Datum: middle of the floor's end edge, top face; y outward, z up, mm.
- Job: inside a vineyard carrier's body, keep spray and dust from the vented end panel off the motors, and steady the tow tube.
- It stands on the floor's edge, between two plates whose faces are at x ±297. Beyond that edge the floor turns up by 40°; a hand hole in this lip, 340 wide, lets in spray too.
- Tow tube: 63.5 square, corners R 8, passes through at x 0, z 84. Up to 6.7 kN pulls along it. Under it, at x 0, a 5 mm keel stands on the floor from y -177 to this wall's inner face, its corners cut by 6; it is welded to tube, floor and wall.
- The vented panel stands at y 98; its highest slot ends at z 246.
- Motors reach out to y -8. At x ±95 their 18 mm leads turn upward; the outside of each bend has a radius of 65 about y -18, z 248.
- An M10 bolt tip sticks 2.5 out of each side plate at y -6, z 24.
- 200 a year.

The wall has to stand close behind the motors at the bottom, yet leave room for their leads higher up. A straight upright sheet would cut the leads, which reach y 47. So it rises 130 mm and then leans outward by 30°, which clears the bends by more than 6 mm. Its top at z 254 is 8 mm above the highest vent slot.

One laser-cut sheet of 3 mm S235 with a single fold does this. It is welded to floor, keel and side plates, then powder coated.

The tow tube passes a 63.8 mm square window with R 8 corners, 0.15 mm clear all round for welding. If the whole 6.7 kN came into this weld, 240 mm of seam with a 2 mm throat would see 14 MPa. The sheet round it would not stand that: taken as a disc clamped 84 mm from the tube's axis, it would see about 0.52 × 6700 / 3² = 390 MPa, against the 235 of S235. So the keel has to carry the pull into the floor, where its 162 mm of 5 mm plate see 8 MPa in shear, and this wall only steadies the tube.

Notches 6 mm wide and 40 mm high at the lower corners clear the bolt tips.

The part in CadQuery (millimetres):

```python
"""Rear cross wall. The datum, the middle of the floor's end edge, lies at y 467, z 120 here."""

import math
import cadquery as cq

PLATE = 5
SHEET = 3
WALL_X = 312
FLOOR_Z = 115
INNER_X = WALL_X - PLATE
FLOOR_TOP = FLOOR_Z + PLATE
FLOOR_END = 467
DRIVE_PLATE_T = 10
CROSS_WALL_KNEE, CROSS_WALL_TOP, CROSS_WALL_LEAN = 250, 374, 30  # on the floor's end; it steadies the tow tube (RECEIVER), and shields the inside from the vents and the hand hole in the floor's lip
RECEIVER = 63.5
RECEIVER_WALL = 6
RECEIVER_Z = 204
SIDES = (1, -1)


def openings(centres, size, radius):
    """Cutters with rounded corners, through the upright part of the wall."""
    return (
        cq.Workplane("XZ", origin=(0, FLOOR_END, 0))
        .pushPoints(centres)
        .rect(*size)
        .extrude(SHEET)
        .edges("|Y")
        .fillet(radius)
    )


lean = math.radians(CROSS_WALL_LEAN)
x, top = INNER_X - DRIVE_PLATE_T, FLOOR_END + (CROSS_WALL_TOP - CROSS_WALL_KNEE) * math.tan(lean)
outer_y, outer_knee = FLOOR_END - SHEET, CROSS_WALL_KNEE + SHEET * math.tan(lean / 2)

wall = (
    cq.Workplane("YZ")
    .polyline([
        (FLOOR_END, FLOOR_TOP),
        (FLOOR_END, CROSS_WALL_KNEE),
        (top, CROSS_WALL_TOP),
        (top - SHEET * math.cos(lean), CROSS_WALL_TOP + SHEET * math.sin(lean)),
        (outer_y, outer_knee),
        (outer_y, FLOOR_TOP),
    ])
    .close()
    .extrude(x, both=True)
    .edges(cq.selectors.NearestToPointSelector((0, FLOOR_END, CROSS_WALL_KNEE)))
    .fillet(SHEET)
    .edges(cq.selectors.NearestToPointSelector((0, outer_y, outer_knee)))
    .fillet(2 * SHEET)
)
wall = wall.cut(openings([(0, RECEIVER_Z)], (RECEIVER + 0.3, RECEIVER + 0.3), RECEIVER_WALL + 2))
wall = wall.cut(openings([(i * x, FLOOR_TOP) for i in SIDES], (12, 80), 3))  # round a drive bolt's tip

result = wall
```
